- In a crossed-roller slide the roller cage can creep along. This piece, at the end of a fixed rail, keeps it from running out.
- Datum: the M3 threaded hole in the rail's end face, which takes a button-head screw with a head 1.65 mm high.
- The bed's seat lies 4 mm below the hole, and its side wall 4.5 mm to the left.
- The cage's strip, 0.5 mm thick and 7 mm high, has its middle 4.5 mm to the right of the hole.
- A moving rail passes with its face 5.2 mm to the right. The table's underside is 4.5 mm above.
- The end plate stands 4 mm from the rail's end.
- Load: the light push of a creeping cage. Indoors, near grease.
- Each slide has four rail ends, so 800 a year.

A flat plate is enough, because it only has to cover the strip's end. It is laser-cut from 1.5 mm DC01 sheet, tumbled and blackened. With the screw head it stands 3.15 mm out, within the 4 mm gap.

The right edge is 4.8 mm from the hole. The strip ends at 4.75 mm, so it is covered over its full thickness, and the moving rail still passes 0.4 mm away. The left edge and the lower edge each stay 0.1 mm off the bed's wall and seat. Those two faces keep the plate from turning, so one screw through a 3.2 mm hole will do.

The outline, 9.2 x 7.8 mm, is symmetrical about the hole's height, so the same piece fits all four rail ends when turned over.

The part in OpenSCAD (millimetres):

```openscad
// Cage stop. Its screw's hole is the origin; the cage meets its +x end.

$fn = 96;

EDGE = 0.5; // radius of the outline's corners
RAIL_T = 8;
RAIL_BACK = 3.5;
END_SCREW_X = 1;
STOP_W = 9.2; // plates on the long rails' ends, which cover the cage's strip
STOP_T = 1.5;
STOP_PLAY = 0.1; // seat and land keep them from turning
STOP_HOLE_D = 3.2;

module stop() {
    linear_extrude(STOP_T)
        difference() {
            translate([STOP_PLAY - RAIL_BACK - END_SCREW_X, STOP_PLAY - RAIL_T / 2])
                offset(r = EDGE)
                    offset(delta = -EDGE)
                        square([STOP_W, RAIL_T - 2 * STOP_PLAY]);
            circle(d = STOP_HOLE_D);
        }
}

stop();
```
